The rudder's servo needs a rib to stand on inside the fin. The rib's middle lies 125.5 mm up the rudder's hinge line, square to it.

Datum: hinge line, x aft. The fin's shells are 0.35 mm thick. Their outer half thickness is 0 at x = −504, 5.2 at −498, 11.9 at −475, 19.1 at −416, 23.8 at −290, 20.8 at −154 and 15 at −18. A 20 mm spar passes at x = −160, a rear web starts at x = −29.5, and a nose strip 5 mm thick runs from 2 to 14 mm behind the nose. A lead passes at x = −200.

The servo's 40 × 20 mm case goes through the rib, centred at x = −90. It is screwed to a 60 × 25 mm frame glued on top. Its pushrod pulls with up to 97 N at full throw, 31 mm above the rib's middle. Eight a year.

The pushrod doesn't pull in the rib's plane: 97 N × 31 mm = 3.0 N m tries to bend the rib. Foam would give way round the frame, so this rib is 2 mm plywood, laser-cut. Glued to spar, rear web and both shells, it is held on every side of the servo.

The window is 40.6 × 20.6 mm, 0.3 mm clear of the case all round. It stands about 40 mm from both the spar hole and the rear edge, which leaves solid wood under the frame's ends. Beside it, at least 6 mm remains to the shells.

The spar hole is 20.2 mm for threading and gluing. Ahead of it, a slot of 248 × 18 mm lightens the part that carries little load and passes the lead.

The outline sits 0.5 mm under the outer surface. The nose is cut blunt and notched for the strip.

CAD program (CadQuery, mm):

```python
"""Fin servo rib."""

import math
import cadquery as cq

BOND = 0.15                         # glue line between a frame and its skin
SLIP = 0.2                          # play of a tube in a cut hole
THIN_PLY = 1.5
PLY = 2
RUDDER_HORN = 150
HINGE_REACH = 28
SHROUD = 18
LINK = 100
SERVO, SERVO_AXIS = (40, 20, 36), 10                # standard servo case; its shaft stands 10 from one end
SERVO_SEAT = -14.5
SERVO_FRAME = 9
SERVO_RIB = SERVO_SEAT - SERVO_FRAME - PLY / 2
TAIL_WALL = 0.35
FIN_RAIL = (5, 12)
FIN_REAR = 15
FIN_ROWS = [(-300, -520, 24), (0, -515, 24), (350, -464, 23), (650, -386, 21), (820, -312, 19)]      # height, nose, half thickness
FIN_FORM = [(0, 0), (0.012, 0.22), (0.06, 0.5), (0.18, 0.8), (0.44, 1)]       # share of the chord, share of the thickness
FIN_SPAR = -160
FIN_SPAR_D = 20


def smooth(rows, x):
    """The row at x, on curves that pass through the given rows and never overshoot them."""
    rates = [[(v - u) / (b[0] - a[0]) for u, v in zip(a, b)] for a, b in zip(rows, rows[1:])]
    slopes = [rates[0], *([2 * p * q / (p + q) if p * q > 0 else 0 for p, q in zip(a, b)] for a, b in zip(rates, rates[1:])), rates[-1]]
    k = min(max(sum(row[0] <= x for row in rows) - 1, 0), len(rows) - 2)
    step = rows[k + 1][0] - rows[k][0]
    t = (x - rows[k][0]) / step
    return [(1 + 2 * t) * (1 - t) ** 2 * a + t * (1 - t) ** 2 * step * p + t * t * (3 - 2 * t) * b + t * t * (t - 1) * step * q
            for a, b, p, q in zip(rows[k], rows[k + 1], slopes[k], slopes[k + 1])]


def fin_line(nose, thickness, depth=0):
    """One side of the section, from the nose aft: its points, end tangents and parameters."""
    chord = -SHROUD - nose
    points = [(nose + depth * (1 - t) + chord * c, (thickness - depth) * t if k < 2 else thickness * t - depth) for k, (c, t) in enumerate(FIN_FORM)]
    points += [(nose + 0.72 * chord, 0.66 * thickness + 0.34 * FIN_REAR - depth), (-SHROUD, FIN_REAR - depth)]
    turns = [math.sqrt(c) for c in (*[c for c, _ in FIN_FORM], 0.72, 1)]
    ways = [(4, 2 * (thickness - depth)), (2 * chord, -0.045 * 2 * chord)]
    return points, ways, turns


FIN_RAIL_BACK = 2.1

thickness = PLY
v = RUDDER_HORN + SERVO_RIB
points, ways, turns = fin_line(*smooth(FIN_ROWS, v + thickness / 2)[1:], TAIL_WALL + BOND)
nose = points[0][0]
front = round(nose) + 70

rib = (
    cq.Workplane("XY")
    .spline(points, tangents=ways, parameters=turns, scale=False)
    .lineTo(-SHROUD, 0)
    .close()
    .extrude(thickness / 2)
    .mirror("XZ", union=True)
    .mirror("XY", union=True)
)

hinge_gap = cq.Workplane("XY").box(50, 100, 2 * thickness).translate((-HINGE_REACH - THIN_PLY + 25, 0, 0))
blunt_nose = cq.Workplane("XY").box(14, 50, 2 * thickness).translate((nose, 0, 0))
rail_slot = (
    cq.Workplane("XY")
    .box(2 * (FIN_RAIL_BACK + FIN_RAIL[1]), FIN_RAIL[0] + SLIP, 2 * thickness)
    .translate((nose, 0, 0))
)

# spar hole, lightening slot and servo window
holes = (
    cq.Workplane("XY", origin=(0, 0, -thickness))
    .moveTo(FIN_SPAR, 0)
    .circle((FIN_SPAR_D + SLIP) / 2)
    .moveTo((front + FIN_SPAR - 25) / 2, 0)
    .slot2D(FIN_SPAR - 25 - front, 18)
    .moveTo(-LINK + SERVO[0] / 2 - SERVO_AXIS, 0)
    .rect(SERVO[0] + 0.6, SERVO[1] + 0.6)
    .extrude(2 * thickness)
)

result = rib.cut(hinge_gap).cut(blunt_nose).cut(rail_slot).cut(holes)
```
